A drone's 2.93 m tailplane is covered with thin film, and this part gives it its section. x runs aft from the hinge line, y up from the mid-plane.

- Two carbon tubes pass through: 25 mm at x -160 and 20 mm at x -50, each with 0.1 mm of glue all round.
- Section: tip at x -220, nose radius 6, side radius 200, then parallel faces at y ±17 from x -150 to -16.
- A 0.15 mm skin covers the nose back to x -130; the film laps over it without a step.
- Strips 14 mm wide and 2 mm thick lie flush in both faces, with their rear edge at x -16.
- Behind, a surface with a 17 mm nose radius turns 20° each way about x 0.
- A 4 mm lead crosses at x -102, y 0.
- One rib in twelve has the elevator servo's mount glued to its face, from x -144 to -37 and within y ±13; the mount's side walls stand at least 9.6 mm from the mid-plane, its end walls cross it near x -140 and -90, and its collar is glued to the rear tube. The servo stalls at 5 N m on a 45 mm arm, and its pushrod runs 50 mm beside the rib.
- Air load about 3 N; -60 to 50 °C.
- 24 a year.

The air load is small, so the part mainly has to hold a shape at little weight. Phenolic laminate, 1.5 mm thick, is stiff enough to stand on edge, and a laser cuts outline and holes in one pass without tooling.

The tube holes are 25.2 and 20.2 mm, which leaves the glue its 0.1 mm. Above the front tube about 3.9 mm of rib remains. The nose steps in by 0.25 mm: room for the 0.15 mm skin, the film's lap and some glue. Notches 14 mm long and 2 mm deep take the rear strips.

The rear end is hollowed to a 21 mm radius about the hinge line, 4 mm clear of the moving nose at every angle. A slot 72 × 16 mm between the tubes passes the lead and saves weight, with 9 mm left above and below. A 14 mm hole lightens the nose.

The servo mount's side walls stand on the 9 mm beside the slot. Stalled, the servo pulls its pushrod with 5 N m / 45 mm = 111 N. If that rib alone took the 5 N m to the tubes, 110 mm apart, it would carry 45 N across the slot: about 31 MPa of bending and, with the pushrod's pull, 12 MPa of direct stress in the 9 × 1.5 mm strips, 43 MPa in all. The laminate stands roughly 100 MPa.

Sideways the rib could not stand alone. The pull, 50 mm beside it, makes 5.5 N m; with half going to each tube, the two strips would see about 400 MPa. The mount's two nylon cheeks, 2.5 mm thick and 22 mm deep, carry this to the collar on the rear tube at under 15 MPa, a third of what the nylon stands. So the same rib serves there too, but only with the collar glued to the tube before the servo runs.

CAD program (FreeCAD, mm):

```python
"""Stabiliser rib."""

import math
import FreeCAD as App
import Part
from FreeCAD import Vector

LAMINATE = 1.5
NOSE_SHEET = 0.15
BOND = 0.1  # glue line round a tube
REBATE = NOSE_SHEET + 0.1  # ribs step in by this under a leading edge, so that the film laps over it
LAP = 20  # of the film on a leading edge
CLOSER_T = 2
TAIL_CLOSER_W = 14
TUBE_D = 20
LUG_L = 50
SHROUD = 16
STAB_CHORD, STAB_HALF, STAB_NOSE_R, STAB_SIDE_R = 220, 17, 6, 200
STAB_SPAR_X = -160
STAB_SPAR_D = 25


def sin(degrees):
    return math.sin(math.radians(degrees))


def cos(degrees):
    return math.cos(math.radians(degrees))


def atan(rise, run):
    return math.degrees(math.atan2(rise, run))


def polar(radius, degrees):
    return Vector(radius * cos(degrees), radius * sin(degrees), 0)


def shifted(profile, out):
    """The same profile, further out."""
    start, heading, moves = profile
    return start + polar(out, heading + 90), heading, [(s, turn, r + out) for s, turn, r in moves]


def course(profile):
    """A profile's lines and arcs."""
    at, heading, moves = profile
    edges = []
    for straight, turn, radius in moves:
        if straight:
            end = at + polar(straight, heading)
            edges.append(Part.LineSegment(at, end).toShape())
            at = end
        if turn:
            centre = at + polar(radius, heading - 90)
            middle = centre + polar(radius, heading + 90 - turn / 2)
            end = centre + polar(radius, heading + 90 - turn)
            edges.append(Part.Arc(at, middle, end).toShape())
            at = end
            heading -= turn
    return edges


def closed(edges, *corners):
    """The face inside these edges, closed by lines through the corners."""
    points = [edges[-1].Vertexes[-1].Point, *corners, edges[0].Vertexes[0].Point]
    return Part.Face(Part.Wire(edges + Part.makePolygon(points).Edges))


def slim_nose(half, nose_r, side_r):
    """Leading edge of the stabiliser, its point at the origin."""
    turn = math.degrees(math.acos((side_r - half) / math.hypot(side_r - nose_r, 1))) - atan(1, side_r - nose_r)
    depth = (side_r - nose_r) * sin(turn) + nose_r + cos(turn)
    return Vector(depth + LAP, -half, 0), 180, [(LAP, turn, side_r), (1, 180 - 2 * turn, nose_r), (1, turn, side_r), (LAP, 0, 0)]


STAB_PROFILE = slim_nose(STAB_HALF, STAB_NOSE_R, STAB_SIDE_R)


def plate(face, thickness):
    return face.translated(Vector(0, 0, -thickness / 2)).extrude(Vector(0, 0, thickness))


def disc(x, radius):
    """Cutter for a round hole."""
    return Part.makeCylinder(radius, 2 * LAMINATE, Vector(x, 0, -LAMINATE))


def slot(front, rear, height):
    """Cutter for a round-ended slot."""
    r = height / 2
    a, b = front + r, rear - r
    outline = Part.Wire([
        Part.LineSegment(Vector(a, -r, 0), Vector(b, -r, 0)).toShape(),
        Part.Arc(Vector(b, -r, 0), Vector(rear, 0, 0), Vector(b, r, 0)).toShape(),
        Part.LineSegment(Vector(b, r, 0), Vector(a, r, 0)).toShape(),
        Part.Arc(Vector(a, r, 0), Vector(front, 0, 0), Vector(a, -r, 0)).toShape(),
    ])
    return plate(Part.Face(outline), 2 * LAMINATE)


nose = STAB_PROFILE
nose_x = -STAB_CHORD
half = STAB_HALF
holes = [(STAB_SPAR_X, STAB_SPAR_D + 2 * BOND), (-190, 14)]
slots = [(-138, -66, 16)]

start, heading, moves = nose
nose = start + Vector(nose_x, 0, 0), heading, moves
lap_x = nose[0].x
rib = closed(
    course(shifted(nose, -REBATE)),
    Vector(lap_x, half, 0),
    Vector(-SHROUD, half, 0),
    Vector(-SHROUD, -half, 0),
    Vector(lap_x, -half, 0),
)

cutters = [disc(0, half + 4)]
for y in (half, -half):
    corner = Vector(-SHROUD - TAIL_CLOSER_W, y - CLOSER_T, -LAMINATE)
    cutters.append(Part.makeBox(2 * TAIL_CLOSER_W, 2 * CLOSER_T, 2 * LAMINATE, corner))
for x, d in (*holes, (-LUG_L, TUBE_D + 2 * BOND)):
    cutters.append(disc(x, d / 2))
for front, rear, height in slots:
    cutters.append(slot(front, rear, height))

result = plate(rib, LAMINATE)
for cutter in cutters:
    result = result.cut(cutter)
result = result.removeSplitter()
Part.show(result)
```
